A servo motor's magnetic holding brake needs 5,000 hubs a year to carry torque, up to 27 Nm when its faces grip well, from a flat spring to the shaft without play. From the rear face of the front bearing's inner ring, the shaft has a knurled seat 36.07 mm across, ending at a 44 mm collar at 49.9 mm; a still magnet pole of 52 mm bore surrounds it up to 37 mm, and the winding begins at 54.5 mm. The released armature, 45.3 mm in bore, lies from 37.4 to 43.9 mm and must rest there without rattling; the spring behind it is 0.8 mm thick, 64 mm inside and 88 mm outside, with a rate of 650 N/mm, held to the armature by four M4 cap screws on a 76 mm circle and to the hub by four 4 mm rivets midway between them.

Standing inside a magnet pole, a steel hub would lead flux away into the shaft. Aluminium 6061-T6 doesn't, and it adds little inertia. The hub is turned from tube and warmed to go over the knurl, which bites into its 36 mm bore.

It fills the whole length between bearing and collar, so it also locates the inner ring. The barrel is 45 mm across, clear of the pole and just inside the armature.

The rear flange is 88 mm across and 5 mm thick. In front of it a 62 mm land stands 1 mm proud. The spring is only 0.8 mm thick, so the rivets draw it back 0.2 mm, and 0.2 x 650 = 130 N holds the released armature on the land.

Four 8 mm holes give the screw heads room to move with the armature. The rivets sit in counterbores with 3.2 mm of metal under their heads.

The model, in OpenSCAD:

```openscad
// Brake hub. z = 0 bears on the bearing's inner ring.

$fn = 192;
eps = 0.01;

FRONT_BEARING = [35, 72, 17];  // 6207
FRONT_BEARING_AT = 13;
POLE_AT = 67;
AIR_GAP = 0.4;  // 0.3 in the built motor, where the wave spring takes up the front bearing's play
ARMATURE_T = 6.5;
LEAF_T = 0.8;
LEAF_D = 88;
RIVET_CIRCLE = 76;
RIVET_HOLE = 4.1;
RIVET_LAND = 3.2;
RIVET_ROOM = 8;
HUB_D = 45;
HUB_BORE = 36;
HUB_FLANGE = 5;
HUB_LAND = 62;
LEAF_SET = 0.2;  // the rivets draw the spring so far back, which holds the released armature on the hub's land with 130 N
ARMATURE_AT = POLE_AT + AIR_GAP;
LEAF_AT = ARMATURE_AT + ARMATURE_T;
HUB_AT = FRONT_BEARING_AT + FRONT_BEARING[2];
HUB_END_AT = LEAF_AT + LEAF_T + LEAF_SET + HUB_FLANGE;

HUB_L = HUB_END_AT - HUB_AT;

land = LEAF_AT - HUB_AT;
flange = HUB_L - HUB_FLANGE;

module around(diameter, count, start = 0)
    for (k = [0 : count - 1])
        rotate(start + 360 * k / count)
            translate([diameter / 2, 0, 0])
                children();

// A half section of [diameter, z] points, revolved about z.
module revolved(points)
    rotate_extrude()
        polygon([for (p = points) [p[0] / 2, p[1]]]);

module hub()
    difference() {
        revolved([
            [HUB_BORE + 1, 0], [HUB_D - 1, 0], [HUB_D, 0.5], [HUB_D, land],
            [HUB_LAND, land], [HUB_LAND, flange],
            [LEAF_D - 0.8, flange], [LEAF_D, flange + 0.4],
            [LEAF_D, HUB_L - 0.4], [LEAF_D - 0.8, HUB_L],
            [HUB_BORE + 2, HUB_L], [HUB_BORE, HUB_L - 1], [HUB_BORE, 0.5]
        ]);

        // rivets
        around(RIVET_CIRCLE, 4, 45) {
            translate([0, 0, flange - eps])
                cylinder(d = RIVET_HOLE, h = HUB_FLANGE + 2 * eps);
            translate([0, 0, flange + RIVET_LAND])
                cylinder(d = RIVET_ROOM, h = HUB_FLANGE - RIVET_LAND + eps);
        }

        // spring screws
        around(RIVET_CIRCLE, 4)
            translate([0, 0, flange - eps])
                cylinder(d = RIVET_ROOM, h = HUB_FLANGE + 2 * eps);
    }

hub();
```
